- Stores the energy for a small walking toy, wound by a child.
- It lies round an arbor 5.5 mm across, on the same axis as a round pocket 14.1 mm across and 4.3 mm deep.
- The arbor is a snail with one undercut step, about 0.8 mm deep, that pulls in the winding direction. Turned backward, the arbor must slip out.
- The pocket wall has four notches, 0.9 mm deep and 1.1 mm wide at the bottom, each with a ramp on one side.
- Torque: about 9 N mm fully wound and still 4 N mm after giving out six turns.
- Past full wind the outer end must let go at about 11 N mm and catch in the next notch, again and again.
- Lightly greased, indoors.
- 100,000 a year.

For 9 N mm I take hard steel strip 0.1 mm thick and 4 mm wide, which leaves 0.15 mm at each edge. The stress is 6 × 9 / (4 × 0.1²) = 1,350 MPa, which hard strip springs back from.

About 540 mm of strip covers 54 mm² of the 130 mm² between arbor and wall. Packed tight it makes 22 coils, and against the wall 14, so the six turns fit with some over.

Each half turn is coiled to its own free radius, so that all but the innermost 50 mm or so works at the same stress when tight.

The inner end is a hook bent through 105 degrees at 0.45 mm radius, with a 0.2 mm leg to sit behind the step. The outer end is rolled outward into a 1 mm curl. It fills a notch, yet has no sharp end to dig in when it is drawn out.

CAD program (CadQuery, mm):

```python
"""Mainspring."""

import math
import cadquery as cq


def step(start, length, way):
    """The point at that distance and bearing from start."""
    return start[0] + length * math.cos(math.radians(way)), start[1] + length * math.sin(math.radians(way))


POCKET_D = 14
ARBOR_D = 5.5
STRIP_THICK, STRIP_WIDTH = 0.1, 4
HOOK_R, HOOK_ANGLE, HOOK_LEG, CURL_ANGLE = 0.45, 105, 0.2, 300
FIRST_COIL = 3.3
HALF_TURNS = 32
EYE_COIL, LAST_COIL = (ARBOR_D + STRIP_THICK) / 2, (POCKET_D - STRIP_THICK) / 2


def spring_arcs():
    """The strip's centre line after its inner leg, as (angle, radius); a negative angle bends outward."""
    ends = [EYE_COIL, EYE_COIL, *(FIRST_COIL + (LAST_COIL - FIRST_COIL) * k / HALF_TURNS for k in range(HALF_TURNS + 1))]
    coils = [(180, (start + end) / 2) for start, end in zip(ends, ends[1:])]
    return [(HOOK_ANGLE, HOOK_R), *coils, (-CURL_ANGLE, HOOK_R)]


def hook_point(radius, back):
    """A point along the spring's inner hook: at that radius from the middle of its bend, and so far back along its leg."""
    return step(step((EYE_COIL - HOOK_R, 0), radius, -HOOK_ANGLE), -back, 90 - HOOK_ANGLE)


def side_points(side):
    """One side of the strip: both ends of its leg, then the middle and the end of every arc."""
    points = [hook_point(HOOK_R - side, HOOK_LEG), hook_point(HOOK_R - side, 0)]
    way = 90 - HOOK_ANGLE
    for angle, radius in spring_arcs():
        reach = math.copysign(radius, angle) - side
        centre = step(points[-1], reach, way + 90)
        points += [step(centre, -reach, way + 90 + turn) for turn in (angle / 2, angle)]
        way += angle
    return points


outer = side_points(-STRIP_THICK / 2)
inner = side_points(STRIP_THICK / 2)[::-1]

spring = cq.Workplane("XY").workplane(offset=-STRIP_WIDTH / 2).moveTo(*outer[0]).lineTo(*outer[1])
for middle, end in zip(outer[2::2], outer[3::2]):
    spring = spring.threePointArc(middle, end)
spring = spring.lineTo(*inner[0])
for middle, end in zip(inner[1::2], inner[2::2]):
    spring = spring.threePointArc(middle, end)
spring = spring.lineTo(*inner[-1]).close().extrude(STRIP_WIDTH)

result = spring
```
